A small drone has two round headlights, each a clear lens at the end of a plastic tube. This part is the ring that carries the lens and finishes the tube's end. Heights are from the tube's front face, forward positive.

- Tube: front face 15.6 mm across, with a central hole of 8.1 mm through a 1 mm end wall. A lead-in, 0.3 mm deep, widens the hole to 8.5 mm at the face.
- Lens: 5.3 mm diameter, its front 1.0 mm ahead of the face. A flange of 6.9 mm diameter lies behind the ring, with its front side at -1.8 mm.
- Lens and ring go into the tube together from the front, and both joints are bonded.
- The ring should look like a lamp's reflector, stay within the tube's face and protrude no more than 2 mm.
- Load: handling and light knocks only.
- 200,000 a year.

The ring has to centre a lens, cover the end of a tube and look like a reflector. With no real load, ABS is enough, and injection moulding gives the decoration for nothing at this number. The part opens in a plain two-part tool with its parting at the back face.

An 8.0 mm spigot, 1.8 mm long, centres it in the 8.1 mm hole, and its end is the seat for the lens flange. The bore is 5.4 mm, which leaves 0.05 mm a side for the lens. The flange is 15.3 mm across, just inside the tube's edge, and its rim stands 1.4 mm high, above the lens front.

From the rim a dish slopes in to the lens, with twelve small beads round the bore as reflector detail. The dish leaves only about 0.3 mm of plastic where flange meets spigot. The bonded tube face carries the flange, but begins 0.25 mm outside that neck, beyond the hole's lead-in. The neck's filling has to be proved in the tool.

The model, in build123d:

```python
"""Bezel."""

import math
from build123d import *

PLAY = 0.1  # on the diameter, between lens and bore
BEZEL_D, BEZEL_H, BEZEL_SEAT_D, BEZEL_SPIGOT, BEZEL_BEADS = 15.3, 1.4, 8, 1.8, 12
LENS_D = 5.3


def outline(points, soft=False):
    """A face through corners (x, y) or (x, y, radius); soft corners are blends for lofting."""
    runs = []
    for k, p in enumerate(points):
        here, back, on = (Vector(*points[i % len(points)][:2]) for i in (k, k - 1, k + 1))
        if len(p) < 3 or not p[2]:
            runs.append([here])
            continue
        a, b = (back - here).normalized(), (on - here).normalized()
        half = math.acos(a.dot(b)) / 2
        reach = p[2] / math.tan(half)
        runs.append([here + a * reach, here + (a + b).normalized() * (p[2] / math.sin(half) - p[2]), here + b * reach])
    edges = []
    for p, run, following in zip(points, runs, runs[1:] + runs[:1]):
        if len(run) == 3:
            edges.append(Edge.make_bezier(run[0], Vector(*p[:2]), run[2]) if soft else Edge.make_three_point_arc(*run))
        if (run[-1] - following[0]).length > 1e-6:
            edges.append(Edge.make_line(run[-1], following[0]))
    return Face(Wire(edges))


def cone(x, y, z0, z1, d0, d1, on=Plane.XY):
    at = Plane((x, y, z0), z_dir=(0, 0, z1 - z0))
    return on * (Solid.make_cylinder(d0 / 2, abs(z1 - z0), at) if d0 == d1 else Solid.make_cone(d0 / 2, d1 / 2, abs(z1 - z0), at))


FRONT = Plane.XZ  # sketches in x and z; its own z is -y

r, bore, seat = BEZEL_D / 2, (LENS_D + PLAY) / 2, BEZEL_SEAT_D / 2
section = [(bore, -BEZEL_SPIGOT), (seat - 0.3, -BEZEL_SPIGOT), (seat, 0.3 - BEZEL_SPIGOT), (seat, 0), (r, 0), (r - 0.05, BEZEL_H - 0.4, 0.3),
           (r - 0.8, BEZEL_H - 0.35), (r - 0.9, BEZEL_H, 0.2), (r - 1.7, BEZEL_H, 0.3), (bore + 1.4, 0.3), (bore, 0.3)]
with BuildPart() as bezel:
    revolve(FRONT * outline(section), Axis.Z)
    with PolarLocations(bore + 0.75, BEZEL_BEADS):
        add(cone(0, 0, 0.2, 0.65, 1, 0.7))

result = bezel.part
```
